Small drive gear for a toy's brushed motor. It meshes at right angles with an acetal crown wheel of 48 teeth, module 0.3, 20° pressure angle, at 5.33:1.

Measure along the motor's shaft from the can's face. The shaft is 1.0 mm in diameter and 4 mm long, and a bearing collar stands 0.5 mm proud of the face. The wheel's axis crosses the shaft's line at 9.2 mm, and its teeth lie between radii 7 and 8. From the shaft's line, the wheel's tooth tips are 1.25 mm away, the bottoms of its gaps 1.95 and its web 2.2. A fixed tower of radius 3.25 surrounds the wheel's axis.

Peak torque is 1.2 mN m at up to 43,000 rpm. There is no grease, and nobody will set the gear's position by eye. 800,000 a year.

The ratio gives 48 / 5.33 = 9 teeth. At 800,000 a year and this size, an injection moulding is the cheap way to make them. PA6 runs quietly and dry against acetal.

Nine standard teeth would be thin at the foot. A profile shift of 0.3 thickens them to 0.54 mm at the pitch circle. The tip radius is 1.75 mm and the root 1.02, which leaves about 0.2 mm to the wheel at both places. At peak the tooth force is 1.2 / 1.35 = 0.9 N. Over the wheel's 1 mm of face, that bends the foot at about 21 MPa, which PA6 bears.

The bore is 0.97 mm for a press fit, and blind at 3.3 mm. The shaft's end stops the press, so the gear lands 0.7 mm from the can and clears the collar by 0.2. Its 4 mm length covers the wheel's teeth and ends 1.25 mm before the tower.

The part in build123d (millimetres):

```python
"""Pinion. The origin is on the shaft's line in the gear's open end, 0.7 mm from the can's face; z points away from the can."""

import math
from build123d import *

RIB_DRAFT = 0.6
MOTOR_SHAFT = 1
MODULE = 0.3
PINION_TEETH = 9
PRESSURE = 20
SHIFT = 0.3
PINION_L, PINION_BORE = 4, 3.3
PINION_TIP, PINION_ROOT = 1.75, 1.02
Z = Vector(0, 0, 1)


def tan(degrees):
    return math.tan(math.radians(degrees))


def polar(r, degrees, centre=(0, 0)):
    return centre[0] + r * math.cos(math.radians(degrees)), centre[1] + r * math.sin(math.radians(degrees))


def peg(at, d, root, tip, angle=RIB_DRAFT):
    """A boss, or the core of a hole, along z; d holds at the tip."""
    plane = Plane((*at, root), z_dir=Z * math.copysign(1, tip - root))
    high = abs(tip - root)
    return Solid.make_cone(d / 2 + high * tan(angle), d / 2, high, plane) if angle else Solid.make_cylinder(d / 2, high, plane)


def bore(at, d, mouth, end, lead=0.2):
    """A parallel hole along z, with a lead-in at its mouth."""
    way = math.copysign(1, end - mouth)
    return peg(at, d, mouth, end, 0) + peg(at, d - 0.1, mouth, mouth + way * (lead + 0.05), 45)


def half_tooth(r):
    """Half the angle, in radians, that a pinion tooth fills at radius r."""
    base = MODULE * PINION_TEETH / 2 * math.cos(math.radians(PRESSURE))
    involute = lambda a: math.tan(a) - a
    at_pitch = (math.pi / 2 + 2 * SHIFT * tan(PRESSURE)) / PINION_TEETH
    return at_pitch + involute(math.radians(PRESSURE)) - involute(math.acos(min(base / r, 1)))


flank = [(r, math.degrees(half_tooth(r))) for r in (1.28, 1.4, 1.55, PINION_TIP)]
pitch = 360 / PINION_TEETH
with BuildPart() as part:
    with BuildSketch():
        with BuildLine():
            for mid in (k * pitch for k in range(PINION_TEETH)):
                rise, fall = ([polar(r, mid + way * a) for r, a in flank] for way in (-1, 1))
                foot = [polar(PINION_ROOT, mid + a) for a in (-flank[0][1], flank[0][1], pitch - flank[0][1])]
                Line(foot[0], rise[0])
                Spline(*rise)
                Line(rise[-1], fall[-1])
                Spline(*fall[::-1])
                Polyline(fall[0], foot[1], foot[2])
        make_face()
    extrude(amount=PINION_L)
    add(bore((0, 0), MOTOR_SHAFT - 0.03, 0, PINION_BORE, 0.1), mode=Mode.SUBTRACT)

result = part.part
```
